A camera cradle swings between two arms. One side is driven; on the other it hangs on a free axle, which is this part. Positions run inward from the outer face of the arm, a plate 3 mm thick.

- Ball bearing in the arm: bore 6 mm, from -0.6 to 2.4 mm. Only its inner ring, 7.3 mm across, may be clamped. The outer ring begins at 9 mm.
- A loose sleeve, bore 6.1 mm, fills the space from 2.4 to 16 mm.
- Cradle cheek: from 16 to 18 mm. Its hole is 6.06 mm across with a flat 2.45 mm from the centre, and must turn with the axle.
- A washer and an M3 screw close the stack from inside.
- Fingers must hold the axle from outside while that screw is tightened.
- Load: 6 N across the axle in a hard landing.
- Outdoors; 3,000 a year.

One screw has to clamp bearing, sleeve and cheek together, so the axle needs a shoulder at one end and a thread at the other. I turn it from 6061-T6 aluminium bar.

The journal is 5.99 mm across, for a sliding fit in the bearing. It ends at 17.7 mm, 0.3 short of the cheek's inner face, so the washer presses on the cheek and not on the axle. A flat milled 2.4 mm from the centre keys the cheek. The M3 thread is 6 mm deep. With 6 N acting 16 mm from the bearing, bending stays under 10 MPa.

Outside the arm, an 8 mm neck bears on the inner ring and clears the outer one. It is 6 mm long and holds the grip away from the arm. The grip is 11 mm across and 7 long, with a chamfered end, enough for two fingers.

The model, in FreeCAD:

```python
"""Tilt knob."""

import FreeCAD as App
import Part
from FreeCAD import Vector

THICK, THIN = 3, 2  # the arm and the cheek
YOKE_X = 72
CRADLE_X = 57
AXLE_D = 6
AXLE_PLAY = 0.01
AXLE_FLAT = 2.4
BEARING_FLANGE = (11.2, 0.6)
HUB_TO = YOKE_X + THICK - CRADLE_X - THIN
FLAT_FROM = THICK + 0.5
AXLE_THREAD = 6
AXLE_DRILL = 8
PIN_HEAD = (8, 1.5)
KNOB = (11, 7, 6)


def post(d, z0, z1):
    """Feature: a cylinder from z0 to z1."""
    return Part.makeCylinder(d / 2, abs(z1 - z0), Vector(0, 0, min(z0, z1)))


def turned(points):
    """Feature: a profile of (radius, z) revolved about z."""
    corners = [Vector(r, 0, z) for r, z in points]
    profile = Part.Face(Part.makePolygon(corners + corners[:1]))
    return profile.revolve(Vector(0, 0, 0), Vector(0, 0, 1), 360)


def axle_end(shape, end):
    """Feature: the flat that keys the cheek, and the M3 hole for the screw that holds it."""
    flat = Part.makeBox(2, AXLE_D, end, Vector(-AXLE_FLAT - 2, -AXLE_D / 2, FLAT_FROM))
    shape = shape.cut(flat)
    shape = shape.cut(post(3, end - AXLE_THREAD, end))
    return shape.cut(post(2.5, end - AXLE_DRILL, end))


AXLE_R = (AXLE_D - AXLE_PLAY) / 2
PIN_END = HUB_TO + THIN - 0.3
BEARING_OUT = -BEARING_FLANGE[1]
KNOB_TOP = [(PIN_HEAD[0] / 2, BEARING_OUT), (PIN_HEAD[0] / 2, BEARING_OUT - KNOB[2]), (KNOB[0] / 2, BEARING_OUT - KNOB[2]),
            (KNOB[0] / 2, BEARING_OUT - KNOB[2] - KNOB[1] + 0.8), (KNOB[0] / 2 - 0.8, BEARING_OUT - KNOB[2] - KNOB[1])]

pin = turned([(0, PIN_END), (AXLE_R - 0.3, PIN_END), (AXLE_R, PIN_END - 0.3), (AXLE_R, BEARING_OUT),
              *KNOB_TOP, (0, KNOB_TOP[-1][1])])
pin = axle_end(pin, PIN_END)

result = pin.removeSplitter()
Part.show(result)
```
